Tilt and roll of a robot's head must cross in one point, and this part joins them. Zero is that point; x is the tilt axis, y the roll axis to the rear, z up, in mm.

- Two actuators, each 52 across and 38 long plus a 2 mm output, held by four M3 on a 36 mm circle. The tilt actuator's output meets a leg at x 20, the roll actuator's a leg at y 79.
- Opposite each, an idler leg turns on a shoulder screw with 11 mm of M6 thread. The screws seat on this part at x −32 and y −39.
- The head's plate lies 40 above the axes and rolls 30° each way with the head.

Each actuator peaks at 9 N·m. Cables leave the tilt actuator below. All screws must be reachable with a straight key. Dry, under a fabric sleeve; 60 needed yearly.

Working back from the legs, the tilt actuator must sit on a face at x −20 and the roll actuator on one at y 39. That gives a C in plan: a 12 mm side with an 8 mm wall at front and rear, and the tilt actuator inside it. The walls stand 62 mm apart, 5 mm clear of it on each side.

It is milled from aluminium 6061-T6, and the holes of both axes are drilled in one jig, since their crossing is the point of the part. At 9 N·m each M3 carries 9,000 / 18 / 4 = 125 N.

The height is 36 mm. The farthest corner then lies 36.7 mm from the roll axis, so the head's plate at 40 mm clears it at any angle. The actuator stands out above and below, which leaves its cable free.

The roll actuator's screws go in from inside, before the tilt actuator is fitted, since that would block the key's way to all four. Two are reached through 5 mm holes in the front wall, the other two past its end, which stops at x 8.

CAD program (FreeCAD, mm):

```python
"""Gimbal cross. Carries the tilt actuator inside and the roll actuator behind, each opposite a shoulder screw."""

import math
import FreeCAD as App
import Part
from FreeCAD import Vector

X, Y, Z = Vector(1, 0, 0), Vector(0, 1, 0), Vector(0, 0, 1)
CLEAR = {3: 3.4, 4: 4.5, 5: 5.5, 6: 6.6}
PIN_D = 8
SHOULDER = {8: (6, 11, 13, 5.5), 10: (8, 13, 16, 7)}  # ISO 7379: thread, its length, the head's diameter and height
SERVO_PCD = 36
CROSS_X, CROSS_Y, CROSS_H, CROSS_WALL, CROSS_SIDE = (-32, 18), (-39, 39), 36, 8, 12


def ring(pcd, count, start=0):
    return [(pcd / 2 * math.cos(a), pcd / 2 * math.sin(a)) for a in (math.radians(start + 360 * k / count) for k in range(count))]


def prism(corners, start, end):
    """Extrudes a polygon of corners (x, y, radius) from start to end along z."""
    points = [Vector(x, y, start) for x, y, radius in corners]
    solid = Part.Face(Part.makePolygon(points + points[:1])).extrude(Z * (end - start))
    for x, y, radius in corners:
        if radius:
            middle = Vector(x, y, (start + end) / 2)
            solid = solid.makeFillet(radius, [e for e in solid.Edges if e.CenterOfMass.distanceToPoint(middle) < 1e-4])
    return solid


def bore(points, way, diameter, depth):
    """Holes that enter at points, against way."""
    return [Part.makeCylinder(diameter / 2, depth, Vector(*p), way * -1) for p in points]


def cross_outline():
    (left, right), (front, back), wall = CROSS_X, CROSS_Y, CROSS_WALL
    return [(left, front, 2), (8, front, 2), (8, front + wall, 2), (left + CROSS_SIDE, front + wall, 4.2), (left + CROSS_SIDE, back - wall, 4.2), (right, back - wall, 2), (right, back, 2), (left, back, 2)]


section, pattern = cross_outline(), ring(SERVO_PCD, 4, 45)
part = prism(section, -CROSS_H / 2, CROSS_H / 2)
holes = bore([(CROSS_X[0], u, v) for u, v in pattern], X * -1, CLEAR[3], CROSS_SIDE)
holes += bore([(u, CROSS_Y[1], v) for u, v in pattern], Y, CLEAR[3], CROSS_WALL)
holes += bore([(u, CROSS_Y[0], v) for u, v in pattern if u < 0], Y * -1, 5, CROSS_WALL)  # for the key
holes += bore([(CROSS_X[0], 0, 0)], X * -1, SHOULDER[PIN_D][0], CROSS_SIDE)  # M6
holes += bore([(0, CROSS_Y[0], 0)], Y * -1, SHOULDER[PIN_D][0], CROSS_WALL)

result = part.cut(holes)
Part.show(result)
```
